Background: a mower's spiked rear tyre needs a rim that bolts to a hub motor and surrounds it.

Datum: the motor's outer face; outward positive, mm.
- Motor: pilot 35 across and 3 high; four M4 screws at radius 23, through steel sleeves 6.5 across and 3 long. Behind the face the body has radius 55.4, with lugs to 61.2.
- Tyre: rubber, 70 wide, from −57 to +13. Its free bore is 168.4 and it should be stretched by about 2 %. It has eight slots for driving ribs, 4 wide and reaching radius 88.5 at the inner end, with 0.6° of taper, at 30° and every 45°. It is pushed on from outside.
- Wheel cap: three bosses land at +3, at radius 72 (30°, 150°, 270°), with 2.9 mm screws from behind. Its edge covers the tyre's outer end.
- Loads: 11 N m, and 370 N at the tread.
- Wet grass, fertiliser.
- Yearly: 100,000.

Fertiliser and constant wet favour polypropylene. With 30 % glass it is stiff enough, and it moulds in two halves without slides.

The seat is 172 mm across at its outer end, 2 % over the tyre's bore, and widens inward by 0.6° of draft. Eight ribs, 1.8 mm proud, drive the tyre, so torque doesn't depend on friction. A flange at the inner end stops the tyre. The outer end has none, so the tyre slides on, and the cap keeps it there.

A web 3 mm thick, the length of the sleeves, lies on the motor's face. At 11 N m each sleeve presses with 120 N on 6.5 × 3 mm, which is about 6 MPa.

The tyre sits mostly inboard of the web, so the barrel would flex as a thin cup. A second ring of inner radius 61.8 closes round the motor, and twelve ribs, 2.4 mm thick, join it to the barrel.

The part in CadQuery (millimetres):

```python
"""Rear rim, about z. z runs outward from the mower's centre plane, so the motor's outer face, the brief's datum, lies at z = 246."""

import math
import cadquery as cq

COVE = 1.5
SMALL_CLEAR = 3.3
MOTOR_FACE = 246
WHEEL_BOLT_R = 23
WHEEL_PILOT = 35
WHEEL_SLEEVE, SLEEVE_PRESS = (6.5, 4.5, 10.5, 0.8), 0.05  # outside, bore, flange and its thickness
DRUM_R = (61.8, 64.6)
WEB_T = 3
TYRE_Z = (189, 259)
RIM_R = 86
TYRE_KEYS = 8
REAR_CAP_SCREW_R = 72


def lean(height, draft):
    return abs(height) * math.tan(math.radians(draft))


def post(root, tip, d, draft=1.0):
    """A round boss or cored hole, d across at its tip and wider toward its root."""
    return cq.Solid.makeCone(
        d / 2 + lean(tip - root, draft),
        d / 2,
        abs(tip - root),
        cq.Vector(0, 0, root),
        cq.Vector(0, 0, tip - root),
    )


low, high = TYRE_Z
bottom = low - 2.5
drum_end = 200
flange_r = RIM_R + 4.5


def inside_corner(edge):
    """Whether two faces meet in a sharp inside corner at this edge of the rim."""
    z = edge.Center().z
    if edge.geomType() == "LINE":
        return min(abs(z - low), abs(z - MOTOR_FACE)) < 0.01
    start = edge.startPoint()
    return math.hypot(start.x, start.y) < flange_r - 0.5 and all(abs(z - rim_end) > 0.01 for rim_end in (bottom, drum_end, high))


# the seat of the tyre, with the ribs that drive it
keys = (
    cq.Workplane("XY", origin=(0, 0, low))
    .polarArray(RIM_R + 0.25, 180 / TYRE_KEYS + 7.5, 360, TYRE_KEYS)
    .rect(4.5, 4)
    .extrude(high - low, taper=0.6)
)
rim = cq.Workplane(obj=post(low, high, 2 * RIM_R, 0.6)).union(keys)

rim = rim.union(cq.Workplane(obj=post(bottom, low, 2 * flange_r)))  # flange

# hollows on both sides of the web
hollows = cq.Workplane("XY").add([
    post(bottom, MOTOR_FACE, 2 * RIM_R - 5.4, 0.6),
    post(high, MOTOR_FACE + WEB_T, 2 * RIM_R - 5.4),
])
rim = rim.cut(hollows)

drum = (
    cq.Workplane("XZ")
    .polyline([
        (DRUM_R[0], MOTOR_FACE),
        (DRUM_R[0] + 0.45, drum_end),
        (DRUM_R[1] - 0.45, drum_end),
        (DRUM_R[1], MOTOR_FACE),
    ])
    .close()
    .revolve(360, (0, 0), (0, 1))
)
rim = rim.union(drum)

# ribs between the drum and the barrel, narrowing away from the web
rib_start, rib_end = DRUM_R[0] + 1.4, RIM_R - 1
ribs = (
    cq.Workplane(cq.Plane(origin=(0, 0, MOTOR_FACE), xDir=(1, 0, 0), normal=(0, 0, -1)))
    .polarArray((rib_start + rib_end) / 2, -15, -360, 12)
    .rect(rib_end - rib_start, 2.4)
    .extrude(MOTOR_FACE - 202, taper=0.5)
)
rim = rim.union(ribs)

rim = rim.edges().filter(inside_corner).fillet(COVE)

# pilot, wheel bolts and rear cap screws
holes = (
    cq.Workplane("XY", origin=(0, 0, MOTOR_FACE))
    .circle((WHEEL_PILOT + 0.3) / 2)
    .polarArray(WHEEL_BOLT_R, 0, 360, 4)
    .circle((WHEEL_SLEEVE[0] - SLEEVE_PRESS) / 2)
    .polarArray(REAR_CAP_SCREW_R, 30, 360, 3)
    .circle(SMALL_CLEAR / 2)
    .extrude(WEB_T)
)

result = rim.cut(holes)
```
